Leads cross a robot's elbow through the middle of its motor shaft. A tube shields them from the spinning shaft, and also carries the joint's angle back to an encoder at the rear.

Measured from the rear face of the output flange:
- Flange: bore 15, 7 mm deep, in front of that face. The tube turns with it, and stays fixed to it for good.
- Motor shaft: bore 17, from 1 to 111 mm. It turns at up to 3,000 rpm and must never touch.
- Encoder hub: bore 15, from 111.5 to 121.5 mm, clear of the shaft's end, held by an M3 set screw. The encoder's own ball bearing supports this end.
- Rubber bushes 0.8 mm thick line both mouths, and 10 mm must then stay free for leads and plugs.

It carries only the encoder's friction. We make 120 a year.

The shaft's bore of 17 limits the outside and the leads need the inside, so the wall must be thin. I take drawn 6061 tube, 16 outside and 13 inside: 0.5 mm of air to the shaft all round, and 11.4 mm free inside the bushes.

Only the ends are turned. At the front the outside drops to 14.94 for 6 mm, which is bonded in the flange. The shoulder behind it stops on the flange's face, so the tube finds its depth without a gauge. At the rear a journal of 14.97, 10.5 mm long, fits the encoder's hub closely, so that the encoder's bearing holds the tube central in the shaft. Both ends keep about 1 mm of wall.

The tube is 127.5 mm long and held at both ends, by the flange and by the encoder's bearing. That is what keeps it from swinging across the small gap. The mouths are chamfered for the bushes.

The model, in build123d:

```python
"""Medium cable tube. z runs toward the rear, and the output flange's rear face lies at z = -64."""

import math
from types import SimpleNamespace as Sizes
from build123d import *

SLIP = 0.06
CLOSE = 0.03
PILLARS_FROM = 45
BOARD_L = Sizes(name="Large", d=103, hole=18, pcd=94, posts=(4, PILLARS_FROM), screw=3, notch=(38, 24), pegs={}, bridge=(-17, -12),
                plugs={"hub": (-28, 0, 4.2), "hub link": (-22, 16, 1.4), "rim": (16, 22, 4.2), "rim link": (28, 8, 1.4), "motor": (29, -19, 7), "brake": (28, -2, 2.8),
                       "motor encoder": (18, 37, 1.5), "output encoder": (5, 43, 1.5)})
BOARD_M = Sizes(**{**vars(BOARD_L), "name": "Medium", "plugs": {**BOARD_L.plugs, "hub": (-24, 0, 2.6), "motor": (22, -22.5, 2.8)}})
STACK_M = Sizes(name="Medium", out=67, gear_back=-32, web=(-31, -19), seal=(32, 42), front=(30, 42, 7), rear=(25, 37, 7), bearings=(6806, 6805),
                wave_back=-46, wave_web=4, nose=24, flange=(46, 5), wave_pcd=39, wave_screw=(3, 8), bore=17, tube=(16, 13), tube_seat=15, nose_seal=32,
                stator=85, core=(-12, 10), winding=6, rotor=52, plate=(17, 25), plate_d=106, plate_pcd=95, plate_screw=(4, 16),
                brake=(66, 16), brake_pcd=59, brake_screw=(3, 35), hub=24, flats=22, encoder=6, ring_seat=21, set_screw=(3, 4),
                board=BOARD_M, pillars=(35, 8), cap_screw=10, way=(18, 31), lead=2, phase=2.4,
                motor="2 N m 550 W, wound for 12 A", hold=1.6, grams=dict(stator=480, rotor=170, brake=270, disc=35, encoder=28, ring=14))
PILOT = 2


def broken(corners):
    """A closed half section of (diameter, z) corners as (diameter, z, arc radius); a third number chamfers the corner, a negative one rounds it."""
    points, out = [Vector(c[0] / 2, c[1]) for c in corners], []
    for k, (d, z, *size) in enumerate(corners):
        if not size:
            out.append((d, z, 0))
            continue
        back, ahead = ((points[n % len(points)] - points[k]).normalized() for n in (k - 1, k + 1))
        leg = size[0] if size[0] > 0 else -size[0] / math.tan(math.radians(back.get_angle(ahead) / 2))
        start, end = points[k] + back * leg, points[k] + ahead * leg
        out += [(2 * start.X, start.Y, 0), (2 * end.X, end.Y, 0 if size[0] > 0 else math.copysign(size[0], back.cross(ahead).Z))]
    return out


def half_section(corners, plane=Plane.XZ):
    """The sketch that is revolved into a round piece."""
    points = broken(corners)
    with BuildSketch(plane) as sketch:
        with BuildLine():
            for (d0, z0, _), (d1, z1, radius) in zip(points[-1:] + points, points):
                if radius:
                    RadiusArc((d0 / 2, z0), (d1 / 2, z1), radius)
                elif math.hypot(d1 - d0, z1 - z0) > 1e-6:
                    Line((d0 / 2, z0), (d1 / 2, z1))
        make_face()
    return sketch.sketch


def brake_top(s):
    return s.plate[1] + s.brake[1]


def collar_top(s):
    """Of the output encoder's hub, over the encoder's own underside."""
    return s.encoder + s.set_screw[0] + 1.5


def tube_ends(s):
    return -s.out + PILOT - 5, brake_top(s) + s.encoder + collar_top(s)


def cable_tube_section(s):
    """It runs clear through the rotor shaft, from the output flange to the output encoder's bearing."""
    (start, end), (d, bore), journal = tube_ends(s), s.tube, brake_top(s) + s.encoder
    return [(bore, start, 0.2), (s.tube_seat - SLIP, start, 0.3), (s.tube_seat - SLIP, start + 6), (d, start + 6), (d, journal), (s.tube_seat - CLOSE, journal),
            (s.tube_seat - CLOSE, end, 0.3), (bore, end, 0.2)]


s = STACK_M

with BuildPart() as part:
    revolve(half_section(cable_tube_section(s)), Axis.Z)

result = part.part
```
